Under the nose of a three-bay module cage, the gap to the front panel must be bridged electrically, and the slits round three moving latches covered. Datum: x = 0 mid-width, y = 0 at the floor's front edge, z = 0 on its underside, positive downward.
- Floor: 0.25 mm thick, 43 wide. Latch openings at x 0 and ±14.25, 6.8 wide at the edge, 8.4 at y 13.2, where the latches' 11-wide feet begin, flush underneath.
- Latch tongues, 5.6 to 8 wide, sink to z 0.37 at y 4 when released. Their lips hang to z 0.13 at y 0.4.
- Panel edge: z 0.475, within 0.1, centred at y 4. Contact gaps: 3 at most.
- Partition pins at x ±7.125 start at y 10.3. The partitions, 0.25 thick, stand on the floor from y 0.85; ahead of that they clear it by 0.2.
- Film on the board: z 0.20, from y 10.1.

One per cage makes 200,000 a year.

The latch openings break the floor's front edge, so a continuous band there is impossible. A plate behind the fingers, y 7.0 to 9.8, carries everything instead.

From it ten arched fingers run forward, 0.8 high, and the panel presses them by 0.225 with its edge at z 0.575, as asked for below. Their front ends fold round the floor's edge with 0.03 of play and slide there. Under each latch a free finger 6.5 wide stands 0.95 high and is pressed by 0.38, which bridges the opening. Neighbouring fingers are 0.3 apart.

The free finger costs the latch room at the panel. A released tongue at z 0.37 with 0.06 of sheet under it needs 0.43 at y 4. The brief's nominal edge leaves 0.045, but an edge at z 0.375 stops the tongue 0.055 short, and a module can stay locked. A narrower finger is no way out: the tongue is over 5.6 wide there and contact gaps may be 3 at most, so some sheet must lie under it. The panel's designer is therefore asked to set the edge 0.1 lower, at z 0.575 within the same 0.1. At its highest, z 0.475, it then leaves the tongue 0.045. The arched fingers are 0.8 high for that edge, since at 0.7 it would press them by only 0.125. The die waits for the panel's designer to agree, because on the brief's edge the latch can still fall short.

Behind the plate an apron 11 wide under each latch covers the slits and ends at y 15.2, on the latch's foot. The partition pins pass between the aprons. The plug-weld holes, six a bay, lie beside the tongue and on the foot, so the apron can give when the tongue sinks onto it.

The sheet is 0.06 spring-temper phosphor bronze, which leaves 0.14 above the film. It is formed in a fine progressive die and nickel plated.

The part in CadQuery (millimetres):

```python
"""Bottom spring."""

from math import copysign, cos, radians, sin
import cadquery as cq

PORT_W = 14
T, R = 0.25, 0.3  # the cage's sheet, not this spring's; R rounds the aprons' corners
PITCH = PORT_W + T
BAYS = (-PITCH, 0, PITCH)
SPRING_T, BAND, SLIT, WELD_D = 0.06, 1.2, 0.55, 0.5
PER_BAY = 6
FINGER_PITCH = PITCH / PER_BAY
SPRING_R, ARCH_H, TOE = 2 * SPRING_T, 0.8, 0.15  # high enough for a panel's edge at 0.575
LAP_L, LAP_R = 0.55, 0.14  # inside the bay; it slips over the wall with 0.03 of play
NICK = 0.3
BOTTOM_SLITS = (3.4, 5.2)  # to each side of a bay's middle
LAP_LEGS = [(0, 180, LAP_R), (LAP_L, 0, 0)]
BOTTOM_ARCH, PLATE_END = (22, 22, 5), 9.8  # the bottom spring is welded by a plate behind its fingers, and its laps slide
SHIELD_LEGS = [(0, -32, SPRING_R), (0.2, 61, 5), (0.1, 0, 0)]  # a wide finger under each latch, which the panel presses by 0.4
LATCH_ROOT = 13.2
FOOT_W = 11
LATCH_W = 5.6
APRON_END = LATCH_ROOT + 2  # an apron of the bottom spring covers the slits
PLATE_WELDS = [(6.1, 7.6), (4.9, 11), (2.4, 14.5)]  # from a bay's middle; they leave the apron free to follow the tongue


def patch(u0, u1, v0, v1):
    """A flat piece of the spring between its edges."""
    return (
        cq.Workplane("XY")
        .center((u0 + u1) / 2, (v0 + v1) / 2)
        .rect(u1 - u0, v1 - v0)
        .extrude(SPRING_T)
    )


def middle(start, heading, legs):
    """Middle line of a bent strip: x, y, heading, and whether the point is halfway round a bend."""
    x, y = start
    line = [(x, y, heading, False)]
    for length, angle, radius in legs:
        if length:
            x += length * cos(radians(heading))
            y += length * sin(radians(heading))
            line.append((x, y, heading, False))
        if angle:
            r = copysign(radius + SPRING_T / 2, angle)
            cx, cy = x - r * sin(radians(heading)), y + r * cos(radians(heading))
            for way, halfway in ((heading + angle / 2, True), (heading + angle, False)):
                line.append((cx + r * sin(radians(way)), cy - r * cos(radians(way)), way, halfway))
            x, y, heading, _ = line[-1]
    return line


def bent(a, b, start, heading, legs):
    """A bent strip from x = a to x = b."""
    line = middle(start, heading, legs)
    right, left = [
        [
            ((x + d * sin(radians(way)), y - d * cos(radians(way))), halfway)
            for x, y, way, halfway in line
        ]
        for d in (SPRING_T / 2, -SPRING_T / 2)
    ]
    section = cq.Workplane("YZ", origin=(a, 0, 0)).moveTo(*right[0][0])
    points = iter(right[1:] + left[::-1])
    for point, halfway in points:
        if halfway:
            section = section.threePointArc(point, next(points)[0])
        else:
            section = section.lineTo(*point)
    return section.close().extrude(b - a)


def mirrored(half):
    """An outline from the corners of its right half."""
    return [*half, *[(-u, v) for u, v in reversed(half)]]


def arch(up, down, radius):
    """Legs of a finger that rises from the wall, and comes down on it again."""
    def slope(angle):
        return (ARCH_H - SPRING_T - (radius + SPRING_R + SPRING_T) * (1 - cos(radians(angle)))) / sin(radians(angle))

    return [(0, up, SPRING_R), (slope(up), -up - down, radius), (slope(down), down, SPRING_R), (TOE, 0, 0)]


def spans(half, cuts, gap):
    """What a gap at each cut leaves of a band from -half to half."""
    ends = [-half, *[x + side * gap / 2 for x in cuts for side in (-1, 1)], half]
    return list(zip(ends[::2], ends[1::2]))


BOTTOM_LEGS = arch(*BOTTOM_ARCH)
HALF = (PER_BAY * len(BAYS) * FINGER_PITCH - SLIT) / 2
BOTTOM_SPANS = spans(HALF, sorted(bay + side * x for bay in BAYS for side in (-1, 1) for x in BOTTOM_SLITS), NICK)
SHIELDS = [(a, b) for a, b in BOTTOM_SPANS if b - a > LATCH_W]
BOTTOM_FINGERS = [span for span in BOTTOM_SPANS if span not in SHIELDS]
PLATE_FRONT = BAND + middle((0, 0), 0, BOTTOM_LEGS)[-1][0]


def bottom_plate():
    """The plate behind the fingers, with an apron under each latch, and its plug-weld holes. The dividers' pins pass between the aprons."""
    aprons = (
        cq.Workplane("XY")
        .pushPoints([(x, (PLATE_FRONT + APRON_END) / 2) for x in BAYS])
        .rect(FOOT_W, APRON_END - PLATE_FRONT)
        .extrude(SPRING_T)
        .edges("|Z")
        .fillet(R)
    )
    welds = (
        cq.Workplane("XY")
        .pushPoints([(x + u, v) for x in BAYS for u, v in mirrored(PLATE_WELDS)])
        .circle(WELD_D / 2)
        .extrude(SPRING_T)
    )
    return patch(-HALF, HALF, PLATE_FRONT, PLATE_END).union(aprons).cut(welds)


def spring(strip, fingers, legs, laps, shields=()):
    """Flat bands with arched fingers on a wall whose outer face is z = 0; the laps clip round the wall's front edge."""
    for a, b in fingers:
        strip = strip.union(patch(a, b, 0, BAND))
    for places, start, heading, shape in ((fingers, BAND, 0, legs), (laps, 0, 180, LAP_LEGS), (shields, PLATE_FRONT, 180, SHIELD_LEGS)):
        for a, b in places:
            strip = strip.union(bent(a, b, (start, SPRING_T / 2), heading, shape))
    return strip


result = spring(bottom_plate(), BOTTOM_FINGERS, BOTTOM_LEGS, BOTTOM_FINGERS, SHIELDS)
```
